Two of these rings face each other in a printer's extruder and push 1.75 mm filament between them, including fibre-filled grades that wear metal.

- Filament fed per turn: 52.8 mm
- Sits on a gear's hub, 8.02 mm in diameter and 3.7 mm long, with a 0.5 mm fillet at its 12 mm shoulder
- Filament's centre plane: 2.15 mm from that shoulder
- Axes of the pair: 18.04 mm apart at the closest; the rings must not touch
- Push: 70 N at the peak, shared by the pair; squeeze about 140 N
- Speed 240 degrees a second
- Needed: 1,000 a year, two in each extruder

Feeding 52.8 mm a turn fixes the groove at 52.8 / π = 16.8 mm in diameter. It has a 1 mm radius, a little more than the filament's, so the filament centres itself and is held on a broad band.

Each ring passes on up to 35 N, so the teeth must bite. Hobbing 55 teeth of module 0.3, thinned by 0.2 mm, leaves crests of 0.16 mm in the groove. They are cut straight across, which a standard hobbing set-up can do. The outside is 17.1 mm, so the pair keeps 0.94 mm between them at the closest setting.

Thin crests and fibre-filled filament call for a hard surface over a tough core: 16MnCr5, case-hardened. Hardening moves the bore, so it is ground afterwards to 8.0 mm for a 0.02 mm press on the hub. A 0.5 mm relief at its mouth clears the hub's fillet. Two 2 mm holes pass through the web.

The part in FreeCAD (millimetres):

```python
"""Feed ring."""

import math

import FreeCAD as App
import Part
from FreeCAD import Vector

PRESSURE_ANGLE = 20
WHEEL_Z, WHEEL_W, WHEEL_TEETH_W = -7.55, 9.1, 5.1
WHEEL_BOSS_L = 0.3
WHEEL_HUB_D = 8
HUB_FILLET = 0.5
FEED_Z = WHEEL_Z + WHEEL_TEETH_W + WHEEL_BOSS_L
FEED_W = WHEEL_Z + WHEEL_W - FEED_Z
FEED_MODULE, FEED_TEETH, FEED_THINNING = 0.3, 55, 0.2  # thinned to crests of 0.16 in the groove; they are hobbed straight across it
GROOVE_D, GROOVE_R, FEED_HOLE_D, FEED_HOLE_R = 16.8, 1, 2, 6.1


def polar(r, angle):
    return Vector(r * math.cos(math.radians(angle)), r * math.sin(math.radians(angle)), 0)


def bore(shape, d, depth, lead_in):
    """A flat-bottomed hole, with a chamfer at its mouth."""
    shape = shape.cut(Part.makeCylinder(d / 2, depth))
    return shape.cut(Part.makeCone(d / 2 + lead_in, d / 2, lead_in))


def gear_outline(teeth, module, backlash):
    """Involute teeth, the first one on +x."""
    pitch_r, alpha = module * teeth / 2, math.radians(PRESSURE_ANGLE)
    base_r, root_r = pitch_r * math.cos(alpha), pitch_r - 1.25 * module
    tip_r = root_r + 2.25 * module
    thickness = module * math.pi / 2 - backlash

    def flank(r, tooth, side):
        roll = math.acos(base_r / r)
        half = thickness / (2 * pitch_r) + math.tan(alpha) - alpha - math.tan(roll) + roll
        return polar(r, 360 * tooth / teeth + side * math.degrees(half))

    mid_r, edges = (root_r + tip_r) / 2, []
    for k in range(teeth):
        edges.append(Part.Arc(*[flank(r, k, -1) for r in (root_r, mid_r, tip_r)]).toShape())
        edges.append(Part.Arc(flank(tip_r, k, -1), polar(tip_r, 360 * k / teeth), flank(tip_r, k, 1)).toShape())
        edges.append(Part.Arc(*[flank(r, k, 1) for r in (tip_r, mid_r, root_r)]).toShape())
        edges.append(Part.LineSegment(flank(root_r, k, 1), flank(root_r, (k + 1) % teeth, -1)).toShape())
    return Part.Face(Part.Wire(edges))


ring = gear_outline(FEED_TEETH, FEED_MODULE, FEED_THINNING).extrude(Vector(0, 0, FEED_W))

groove = Part.makeTorus(GROOVE_D / 2 + GROOVE_R, GROOVE_R)
groove.rotate(Vector(0, 0, 0), Vector(0, 0, 1), 180)
groove.translate(Vector(0, 0, -FEED_Z))
ring = ring.cut(groove)

ring = bore(ring, WHEEL_HUB_D, FEED_W, HUB_FILLET)
for x in (FEED_HOLE_R, -FEED_HOLE_R):
    ring = ring.cut(Part.makeCylinder(FEED_HOLE_D / 2, FEED_W, Vector(x, 0, 0)))

result = ring
Part.show(result)
```
